Base plate of a low transport vehicle, 120 a year. Millimetres from plate centre, x rearward, z from underside.
- Casters (±315,±193): M8 on 80x60, 600 N each, under 6 mm pads welded below the plate
- Boxes below, open upward, 2 mm sheet: x ±85–375 inside, y ±89 outside
- Suspension: 6 mm lugs below, x −162, y ±161.6/±212.4; M6 buffers (38,±187); upright 28 mm springs (100,±164), M6 screws 39 either side
- 3 mm bulkheads below: x ±190.5, y ±89–245
- On top: 30 mm square posts (±235,±201.5); 4 mm gussets, y ±236, x ±125–315; 3 mm brackets at 45°, (321.8,−174.8), (−321.8,174.8)
- M6 threads: (±385,±120), (−142/−302,±104), (−68/212,±110), (−236,168)
- M4 threads: (303,205), (327,181), (−303,−205), (−327,−181)
- 20 mm cable grommets: (±352,±120)
- Side skirts push on by 6 mm studs: x ±150, z −23; inner faces y ±260.5
- Room: 807x521

Nearly everything on the vehicle is placed by this plate, so I want its slots and windows cut in one go: laser-cut S235, 4 mm thick, 798 x 512 mm, powder coated after welding.

The two box openings take out much of the middle. I therefore bend a flange down along each side, 410 mm long and 38 mm high over the plate. The flanges also meet the skirt studs, through 11 mm holes for rubber grommets. Their outer faces are 517 mm apart, which leaves 2 mm to each skirt for the grommets' lips. A 5 mm relief slot ends each bend.

Most of the welded pieces find their places by tenons in 40 slots, 20.2 mm long and 0.2 mm wider than the sheet they take. The posts have no tenons, so eight 5 mm holes let fixture pins reach into their inside corners. Four millimetres is too thin for a good M6 thread, so 19 holes of 8.7 mm take clinch nuts. Only the light M4 screws are tapped directly.

CAD program (CadQuery, mm):

```python
"""Frame plate. z = 0 is its underside. The welding fixture's pins pass through it into two inside corners of each post, and into the caster pads."""

import math
import cadquery as cq

SKIN = 1.5
BODY_X = 405
BODY_Y = 262
WALL_X, WALL_Y, CHAMFER = 365, 218, 49  # outer faces of the side and end walls above the plate, and the chamfer at their corners
CORNER_R = 77
SKIRT_HALF, PANEL_HALF = BODY_X - CORNER_R, BODY_Y - CORNER_R
DIAGONAL = CHAMFER * math.sqrt(2)
STUD_X = 150
STUD_Z = 143
STUD_HOLE = 11
GROMMET_LIP = 2
TRAY_SCREW = 12
CASTER_X = 315
CASTER_Y = 193
CASTER_H = 160
CASTER_HOLES = (80, 60)
CASTERS = {"rear left": (1, -1, 42), "front left": (-1, -1, -29), "rear right": (1, 1, 130), "front right": (-1, 1, 240)}  # corner, trail angle
PAD_T = 6
PLATE_T = 4
SHEET = 3
PLATE_R = 5
PLATE_Z = CASTER_H + PAD_T
PLATE_INSET, FLANGE_Y, FLANGE_HALF, FLANGE_Z = 6, BODY_Y - SKIN - GROMMET_LIP, 205, 132
TENON = 20
TENON_PLAY = 0.2
TROUGH_TENON, WALL_TENON, BULKHEAD_TENON, SOCKET_TENON = 100, 50, 25, 18  # to each side of the piece's middle
GUSSET_X = 220
GUSSET_Y = 236
GUSSET_TENON = 65
TROUGH_X0 = 85
TROUGH_X1 = 375
TROUGH_Y = 89
TROUGH_T = 2
TROUGH_X = (TROUGH_X0 + TROUGH_X1) / 2
PLATE_WINDOWS = {(110, 170): [(0, 0)], (90, 110): [(-30, -175), (-30, 175)]}  # size: places
BULKHEAD_X = 192
BULKHEAD_Y = 245
POST_X = 235
POST = 30
POST_WALL = 4
POST_PIN = 5
POST_Y = WALL_Y - SKIN - POST / 2
CARRIER_SCREW = (385, 120)
HARNESS_HOLE = 20
HARNESS_AT = (352, 120)
CHARGE_SETBACK = 25
DRIVE_X = 38
ROCKER_Y = 191
ROCKER_T = 8
ROCKER_ARM = 200
SPRING_ARM = 62
PIVOT_X = DRIVE_X - ROCKER_ARM
PIVOT_Y = ROCKER_Y - ROCKER_T / 2
BUSH = (16, 12, 22, 2)
PIVOT_BOSS = (28, 40)
PIVOT_PLAY = 0.4
LUG_GAP = PIVOT_BOSS[1] + 2 * BUSH[3] + 2 * PIVOT_PLAY
LUG_YS = [s * PIVOT_Y + k * (LUG_GAP + PAD_T) / 2 for s in (-1, 1) for k in (-1, 1)]
SPRING_X, SPRING_Y = DRIVE_X + SPRING_ARM, 164
SPRING_HOLE = 38
BRIDGE_SCREW = 39
STRAP_XS = (-142, -302)
STRAP_SCREW = 104
WING_MOUNT = (-236, 168)
MOUNT_XS = (-68, 212)
MOUNT_Y = 110
CLEAR = {3: 3.4, 4: 4.5, 5: 5.5, 6: 6.6, 8: 9, 10: 11, 12: 13}  # ISO 273
CLINCH = {3: (4.2, 6.3, 1.5), 4: (5.4, 7.9, 2), 5: (6.4, 8.7, 2), 6: (8.7, 11, 4)}  # self-clinching nuts: hole, body, height
SIDES = (-1, 1)


def four(x, y):
    return [(i * x, j * y) for i in SIDES for j in SIDES]


def pattern(size, at=(0, 0)):
    return [(at[0] + x, at[1] + y) for x, y in four(size[0] / 2, size[1] / 2)]


def spots(place, points):
    return [(place * cq.Location((x, y, 0))).toTuple()[0][:2] for x, y in points]


CORNER = cq.Location((WALL_X - CHAMFER, -WALL_Y, 0), (0, 0, 1), 45)  # the rear left chamfer: x along it, y inward
CHARGE = CORNER * cq.Location((DIAGONAL / 2, CHARGE_SETBACK, 0))
TRAY_SCREWS = [(CASTER_X - SKIRT_HALF + s * TRAY_SCREW, PANEL_HALF - CASTER_Y + s * TRAY_SCREW) for s in SIDES]
CASTER_BOLTS = [p for i, j, _ in CASTERS.values() for p in pattern(CASTER_HOLES, (i * CASTER_X, j * CASTER_Y))]
MOUNTS, STRAP_SCREWS = [(x, s * MOUNT_Y) for x in MOUNT_XS for s in SIDES] + [WING_MOUNT], [(x, s * STRAP_SCREW) for x in STRAP_XS for s in SIDES]
BRIDGE_SCREWS, BUFFERS = [(SPRING_X + k * BRIDGE_SCREW, s * SPRING_Y) for s in SIDES for k in SIDES], [(DRIVE_X, s * PIVOT_Y) for s in SIDES]
FRAME_NUTS = [*four(*CARRIER_SCREW), *MOUNTS, *STRAP_SCREWS, *BRIDGE_SCREWS]
TRAY_THREADS = [(s * (SKIRT_HALF + x), s * (PANEL_HALF - y)) for s in SIDES for x, y in TRAY_SCREWS]
POST_PINS = [(x + k * (POST - 2 * POST_WALL - POST_PIN) / 2, y + k * (POST - 2 * POST_WALL - POST_PIN) / 2) for x, y in four(POST_X, POST_Y) for k in SIDES]
TENON_SLOTS = [  # thickness of the sheet, its direction, places
    (TROUGH_T, 0, [(i * TROUGH_X + x, y) for i in SIDES for x, y in four(TROUGH_TENON, TROUGH_Y - TROUGH_T / 2)]),
    (TROUGH_T, 90, four(TROUGH_X0 - TROUGH_T / 2, WALL_TENON) + four(TROUGH_X1 + TROUGH_T / 2, WALL_TENON)),
    (SHEET, 90, [p for k in SIDES for p in four(BULKHEAD_X - SHEET / 2, (BULKHEAD_Y + TROUGH_Y) / 2 + k * BULKHEAD_TENON)]),
    (PAD_T, 0, [(PIVOT_X, y) for y in LUG_YS]),
    (PLATE_T, 0, [p for k in SIDES for p in four(GUSSET_X + k * GUSSET_TENON, GUSSET_Y)]),
    (SHEET, 45, [(s * x, s * y) for s in SIDES for x, y in spots(CHARGE, [(k * SOCKET_TENON, SHEET / 2) for k in SIDES])])]


def window(size, places, r):
    return cq.Workplane("XY").pushPoints(places).rect(*size).extrude(PLATE_T).edges("|Z").fillet(r)


drop, half_x, half_y = FLANGE_Z - PLATE_Z, BODY_X - PLATE_INSET, BODY_Y - PLATE_INSET
root = FLANGE_Y - PLATE_R - 2 * PLATE_T
plate = (
    cq.Workplane("XY")
    .rect(2 * half_x, 2 * half_y)
    .extrude(PLATE_T)
    .edges("|Z")
    .fillet(CORNER_R - PLATE_INSET)
    .pushPoints([(0, s * (root + PLATE_INSET * 2)) for s in SIDES])
    .rect(2 * FLANGE_HALF, 4 * PLATE_INSET)
    .cutBlind(PLATE_T)
    .pushPoints(four(FLANGE_HALF + PLATE_R / 2, root + 10))
    .slot2D(20 + PLATE_R, PLATE_R, 90)
    .cutBlind(PLATE_T)
)

plate = plate.cut(window((TROUGH_X1 - TROUGH_X0, 2 * (TROUGH_Y - TROUGH_T)), [(s * TROUGH_X, 0) for s in SIDES], 5))
for size, places in PLATE_WINDOWS.items():
    plate = plate.cut(window(size, places, 20))

for t, angle, places in TENON_SLOTS:
    slots = cq.Sketch().push(places).rect(TENON + TENON_PLAY, t + TENON_PLAY, angle)
    plate = plate.cut(cq.Workplane("XY").placeSketch(slots).extrude(PLATE_T))

holes = {4: TRAY_THREADS, POST_PIN: POST_PINS, CLINCH[6][0]: FRAME_NUTS + BUFFERS, CLEAR[8]: CASTER_BOLTS, SPRING_HOLE: [(SPRING_X, s * SPRING_Y) for s in SIDES], HARNESS_HOLE: four(*HARNESS_AT)}
for d, places in holes.items():
    plate = plate.cut(cq.Workplane("XY").pushPoints(places).circle(d / 2).extrude(PLATE_T))

flange = (
    cq.Workplane("YZ")
    .moveTo(root, PLATE_T)
    .lineTo(FLANGE_Y - PLATE_T - PLATE_R, PLATE_T)
    .tangentArcPoint((FLANGE_Y, -PLATE_R), relative=False)
    .lineTo(FLANGE_Y, drop)
    .lineTo(FLANGE_Y - PLATE_T, drop)
    .lineTo(FLANGE_Y - PLATE_T, -PLATE_R)
    .tangentArcPoint((FLANGE_Y - PLATE_T - PLATE_R, 0), relative=False)
    .lineTo(root, 0)
    .close()
    .extrude(FLANGE_HALF, both=True)
)
studs = (
    cq.Workplane("XZ")
    .pushPoints([(s * STUD_X, STUD_Z - PLATE_Z) for s in SIDES])
    .circle(STUD_HOLE / 2)
    .extrude(FLANGE_Y, both=True)
)

result = plate.union(flange).union(flange.mirror("XZ")).cut(studs)
```
